Background: a pair of hand snips has two handles hinged on a rivet. This one lies in the palm and drives one blade through a pin. The datum is the hinge axis, with x toward the grip and y toward the palm.

Requirements:
- Straddle the other handle's ears at (0, 0). They are 15 mm wide overall and must turn freely.
- Take the hinge rivet there: 6.5 mm shank, 4.5 mm tenon at the far side, ends bearing 20 mm apart.
- Take the blade pin at (29, 15), with the same two diameters and its ends bearing 15 mm apart. The blade's end between them is 10 mm thick.
- Carry 400 N from the palm at x = 130, and 2.4 kN at the blade pin.
- Reach no further than x = 185.
- Stop the blade's tail when the jaws are wide open, with the handles 42° from shut.
- Be comfortable in a bare palm, withstand rain, and be easy to find among offcuts.
- Need only two-part dies without slides. Quantity: 20,000 a year.

The two rivets set two widths: 15 mm at the blade pin and 20 mm at the hinge. A channel in 2 mm C45 meets both if its ears step outward by 2.5 mm a side. That leaves 0.5 mm each side of the other handle's ears, and 0.5 mm each side of the blade. Because the steps only widen toward the open side, the pressing has no undercut and leaves a plain die.

The step follows an arc about the hinge, outside a 16 mm radius, so the flat part of the ear clears its neighbour at every angle. The back is a smooth curve with 6 mm edge radii for the palm, and its end curls in so that no sheet edge faces the hand. At the most stressed part of the grip, near x = 80, 20 N·m gives about 180 MPa.

The holes are pierced after forming. Then the handle is hardened, tempered and powder coated red, with the holes plugged: a coat of 0.07 mm a side would take up 0.14 mm of the rivets' 0.15 mm play.

The part in CadQuery (millimetres):

```python
"""Upper handle."""

from math import atan2, sin, tan
import cadquery as cq

HINGE_X = 30  # hinge rivet, measured from the blades' pivot bolt with the jaws shut
PIN_X, PIN_Y = 59, 15  # blade pin, from the same bolt; PIN below is from the hinge
SHEET, WIDTH, BACK_R, DEPTH = 2, 15, 6, 25
EAR_R, EAR_ANGLE, EAR_L, CROOK_R = 9.5, 38, 32, 8
EAR_PLAY, JOGGLE_R, JOGGLE_L, JOGGLE_BEND = 0.5, 16, 3.5, 3  # the upper handle's far ear steps out like its near one
MOUTH = [(17.5, 25, 0), (19, 34, 0)]  # its two inside corners land on the blade's tail when the jaws are wide open
UPPER_BACK = [(-15, 39, 0), (81, 19.5, 100), (123, 20.5, 90), (156.5, 6, 8), (166, -15, 0)]  # the grip's end curls in, so it is round and full
UPPER_RIM = [(162, 34, 0), (162, 5, 0), (152.5, 1.5, 10), (122, 10.5, 70), (80, 8, 200), (15, 7.7, 0)]
RIVET_D = 6.5
WALL_PLAY = 0.15
TENON_D = 4.5
PIN = (PIN_X - HINGE_X, PIN_Y)
JOGGLE = SHEET + EAR_PLAY


def outline(plane, corners):
    """Straight lines joined by tangent arcs. The first and last corners are sharp."""
    path = plane.moveTo(*corners[0][:2])
    for before, (x, y, r), after in zip(corners, corners[1:], corners[2:] + corners[:1]):
        if r == 0:
            path = path.lineTo(x, y)
            continue
        corner = cq.Vector(x, y)
        a = (cq.Vector(*before[:2]) - corner).normalized()
        b = (cq.Vector(*after[:2]) - corner).normalized()
        half = a.getAngle(b) / 2
        start, end = corner + a * (r / tan(half)), corner + b * (r / tan(half))
        middle = corner + (a + b).normalized() * (r / sin(half) - r)
        path = path.lineTo(start.x, start.y).threePointArc((middle.x, middle.y), (end.x, end.y))
    return path.close()


def channel(back, inset):
    """All that lies within a handle's outside (inset 0) or its inside (inset SHEET)."""
    half = WIDTH / 2 - inset
    profile = outline(
        cq.Workplane("XY", origin=(0, 0, -half)),
        back + [(back[-1][0], -DEPTH, 0), (back[0][0], -DEPTH, 0)],
    )
    if inset:
        profile = profile.offset2D(-inset, "intersection")
    return (
        profile.extrude(2 * half)
        .edges()
        .filter(lambda e: e.Center().y > 0 and e.BoundingBox().xlen > 0.01)
        .fillet(BACK_R - inset)
    )


def joggle(inset):
    """The upper handle's stepped ears, outside or inside, turned about the hinge."""
    wall, shift = WIDTH / 2 - inset, inset * tan(atan2(JOGGLE, JOGGLE_L) / 2)
    top, foot = JOGGLE_R - shift, JOGGLE_R + JOGGLE_L - shift
    side = [(0, wall + JOGGLE, 0), (top, wall + JOGGLE, JOGGLE_BEND + SHEET - inset), (foot, wall, JOGGLE_BEND + inset), (foot + SHEET, wall, 0)]
    section = outline(cq.Workplane("XZ"), side + [(x, -z, r) for x, z, r in side[::-1]])
    return section.revolve(360, (0, 0, 0), (0, 1, 0))


def handle_plan(rim):
    """A wall's trimmed outline, with its ear."""
    base = cq.Workplane("XY", origin=(0, 0, -WIDTH))
    ear = (
        cq.Workplane("XY", origin=(0, 0, -WIDTH))
        .transformed(rotate=(0, 0, EAR_ANGLE))
        .center(EAR_L / 2, 0)
        .slot2D(EAR_L + 2 * EAR_R, 2 * EAR_R)
        .extrude(2 * WIDTH)
    )
    return (
        outline(base, MOUTH + rim)
        .extrude(2 * WIDTH)
        .union(ear)
        .edges("|Z")
        .edges(cq.selectors.NearestToPointSelector((*PIN, 0)))
        .fillet(CROOK_R)
    )


def wall_holes():
    """(x, y, z on the outside, diameter). A rivet's tenon goes through the outermost far wall."""
    wall, shank, tenon = WIDTH / 2, RIVET_D + WALL_PLAY, TENON_D + WALL_PLAY
    return [(0, 0, wall + JOGGLE, shank), (0, 0, -wall - JOGGLE, tenon), (*PIN, wall, shank), (*PIN, -wall, tenon)]


pressing = (
    channel(UPPER_BACK, 0)
    .union(joggle(0))
    .cut(channel(UPPER_BACK, SHEET))
    .cut(joggle(SHEET))
    .intersect(handle_plan(UPPER_RIM))
)
for x, y, z, size in wall_holes():
    hole = cq.Workplane("XY", origin=(x, y, z - 1.5 * SHEET)).circle(size / 2).extrude(3 * SHEET)
    pressing = pressing.cut(hole)

result = pressing
```
